- Locks and hides the nut that holds a toy quadcopter's propeller; the owner removes it by hand.
- Datum: top of the M1.6 nut, z up along the shaft.
- The shaft's M1.6 x 0.35 thread stands up to z 3.8.
- The nut lies in a round well of the propeller's hub, 6.2 mm across. The hub's top is at z 2.2 and 10 mm across.
- A moulding stub up to 0.4 mm high may stand on the hub's top, within 4 mm of the axis.
- The cap must bear on the nut, not on the hub.
- It turns at up to 5,300 rpm, in plain view, and should look bright.
- 400,000 a year.

To lock the nut, the cap has to press on it and on nothing else. A central boss, 3.7 mm across, reaches down the well to z 0, while the rim stops at z 2.6, 0.4 mm above the hub. Inside its lip the skirt is hollowed another 0.4 mm, to clear a stub on the hub.

The lowest nut sets these heights. An ISO 4032 M1.6 nut may be as low as 1.05 mm, which puts the hub's top at z 2.45 and a stub's at z 2.85. A rim at z 2.4 and a hollow's roof at z 2.8 would each meet them 0.05 mm too soon, and the cap would bear on the hub and leave the nut unlocked. The rim at z 2.6 and the hollow's roof at z 3.0 leave 0.15 mm over both with the lowest nut.

The M1.6 thread is 4.5 mm deep, and the shaft fills 3.8 mm of it. The pilot hole goes 1 mm deeper, for the tap's lead. The wall round the thread is about 1 mm.

The outside is a smooth dome, 9 mm across at the rim, enough for two fingers, and being round it stays balanced. I mould it in ABS because ABS takes chrome plating well. The thread is tapped before plating and plugged in the bath, so that chrome does not close it.

The part in FreeCAD (millimetres):

```python
"""Cap. It screws on the shaft's end and jams the nut.

Drawn at its place in the quadcopter: z 0 is the ground under the feet, and the brief's datum, the nut's top, is at z 40.8.
"""

import FreeCAD as App
import Part
from FreeCAD import Vector

HUB_Z = (37.5, 43)
CAP_R, CAP_BASE, CAP_TOP = 4.5, HUB_Z[1] + 0.4, 49  # the lowest ISO 4032 nut lets the cap down by 0.25
CAP_RELIEF_R, CAP_RELIEF = 4.1, 0.4  # the skirt is hollowed inside its lip, to clear the stub of the propeller's gate
NUT_Z = 39.5
NUT_H = 1.3
CAP_THREAD = 4.5
CAP_PILOT = (1.25, 5.5)
THREAD_D = 1.6

base, seat, (pilot, depth) = CAP_BASE, NUT_Z + NUT_H, CAP_PILOT
dome = Part.BSplineCurve()
dome.interpolate(
    Points=[Vector(CAP_R, 0, base), Vector(3.4, 0, base + 2.7), Vector(1.5, 0, CAP_TOP - 0.7), Vector(0, 0, CAP_TOP)],
    InitialTangent=Vector(-0.15, 0, 1),
    FinalTangent=Vector(-1, 0, 0),
)
# Tapped boss and hollow
hollow = Part.makePolygon([Vector(x, 0, z) for x, z in [
    (0, CAP_TOP), (0, seat + depth + 0.3 * pilot), (pilot / 2, seat + depth), (pilot / 2, seat + CAP_THREAD), (THREAD_D / 2, seat + CAP_THREAD), (THREAD_D / 2, seat),
    (1.85, seat), (1.9, base + 1.8), (2.7, base + 1.8), (CAP_R - 1.2, base + CAP_RELIEF), (CAP_RELIEF_R, base + CAP_RELIEF), (CAP_RELIEF_R, base), (CAP_R, base)]])
profile = Part.Face(Part.Wire([dome.toShape()] + hollow.Edges))

result = profile.revolve(Vector(0, 0, 0), Vector(0, 0, 1), 360)
Part.show(result)
```
